Two clamp plates grip a hollow beam of a rover's hull, one on each side. Long screws pull them together through the beam, whose walls would cave in. A part is wanted that takes this squeeze.

- The beam is square 6061 tube, 76 mm across outside, with 3 mm walls.
- Each screw is M8, of stainless steel, and passes square through the beam. The plates bear on the beam's outer faces.
- A screw is tightened to about 12 kN.
- The holes through the beam may be up to 16 mm across, and the part must go in from outside.
- Wet, muddy surroundings.
- Sixteen per rover, 160 a year.

A plain tube round each screw, as long as the beam is wide, carries the squeeze from plate to plate. It is 76 mm long with square ends.

The bore is 9 mm, to clear the M8 screw. With 2.5 mm of wall the outside is 14 mm, which slides through a 14.5 mm hole, inside the 16 mm allowed. The section is π/4 × (14² − 9²) = 90 mm², so 12 kN gives 133 MPa. 6061-T6 that has not been welded yields at about 240 MPa. A 1 mm wall would leave 31 mm² and 380 MPa, and would crush.

It is sawn from tube to the measured width of its beam, 0 to 0.2 mm under, and its ends are deburred. A longer one would hold the plates off the beam. Being aluminium like the beam, it sets up no corrosion cell with it in the wet. With the stainless screw it does, so the screw's shank is greased before it goes in, to keep water out of the bore.

The model, in build123d:

```python
"""Beam sleeve."""

import math
from build123d import *

def tan(angle):
    return math.tan(math.radians(angle))


X = Vector(1, 0, 0)
Z = Vector(0, 0, 1)
PZ = (0, 0, 1)
DRILL_POINT = 59  # half the angle of a drill's point
FRAME = 76
CRUSH_D = 14
CRUSH_WALL = 2.5
LOW, HIGH = (Align.CENTER, Align.CENTER, Align.MIN), (Align.CENTER, Align.CENTER, Align.MAX)


def disc(d, z0, z1, mode=Mode.ADD):
    with Locations((0, 0, z0)):
        Cylinder(d / 2, z1 - z0, align=LOW, mode=mode)


def drill(spots, d, z0=-50, z1=50):
    with Locations(*spots):
        disc(d, z0, z1, Mode.SUBTRACT)


def drill_blind(places, d, depth):
    with Locations(*places):
        disc(d, -depth, 0, Mode.SUBTRACT)
        with Locations((0, 0, -depth)):
            Cone(0, d / 2, d / 2 / tan(DRILL_POINT), align=HIGH, mode=Mode.SUBTRACT)


def rectangle(x, y, r=0, centre=(0, 0)):
    face = Face.make_rect(x, y)
    return Pos(*centre) * (face.fillet_2d(r, face.vertices()) if r else face)


class Member:
    """A length of tube from a to b. Its piece lies along x from a. It is round (d) or square (w, h); an end is sawn on a plane, and may be notched with a hole saw for a tube whose axis it lies under."""

    def __init__(self, a, b, size, wall, start=None, end=None, up=PZ, r=0, under=0):
        a, b = Vector(a), Vector(b)
        way = (b - a).normalized()
        self.plane = Plane(a, x_dir=way, z_dir=Vector(up) - way * Vector(up).dot(way))
        self.place, self.size, self.wall, self.r, self.length = self.plane.location, size, wall, r, (b - a).length
        self.cuts, self.notches = [], []
        for x, out, how in ((0, -1, start), (self.length, 1, end)):
            normal = X
            if isinstance(how, list):  # notches: (the other tube's axis, the saw's diameter, how far past the node it cuts)
                axes = [self.local(axis) for axis, _, _ in how]
                self.notches += [(X * x + Z * under, axis, d, past) for axis, (_, d, past) in zip(axes, how)]
                normal = (X - axes[0] * axes[0].X).normalized() if len(how) == 1 else X
                x -= out * 0.2 * how[0][1] / normal.X  # the thin ears are trimmed
            elif how is not None:
                normal = self.local(how)
            self.cuts.append((x, normal * math.copysign(1, normal.X)))

    def local(self, way):
        return self.plane.to_local_coords(self.plane.origin + Vector(way).normalized())

    def make(self, *holes):
        with BuildPart() as tube:
            with BuildSketch(Plane.YZ.offset(-100)):
                if isinstance(self.size, tuple):
                    add(rectangle(*self.size, self.r))
                    add(rectangle(*(s - 2 * self.wall for s in self.size), max(self.r - self.wall, 0)), mode=Mode.SUBTRACT)
                else:
                    Circle(self.size / 2)
                    Circle(self.size / 2 - self.wall, mode=Mode.SUBTRACT)
            extrude(amount=self.length + 200)
            for (x, normal), keep in zip(self.cuts, (Keep.TOP, Keep.BOTTOM)):
                split(bisect_by=Plane((x, 0, 0), z_dir=normal), keep=keep)
            for node, axis, d, past in self.notches:
                drill_blind([Plane(node + axis * 60, z_dir=axis).location], d, 60 + past)
            for places, d, depth in holes:
                drill(places, d, -depth, 0)
        return tube.part


BEAM_SLEEVE = Member((0, 0, 0), (FRAME, 0, 0), CRUSH_D, CRUSH_WALL)

result = BEAM_SLEEVE.make()
```
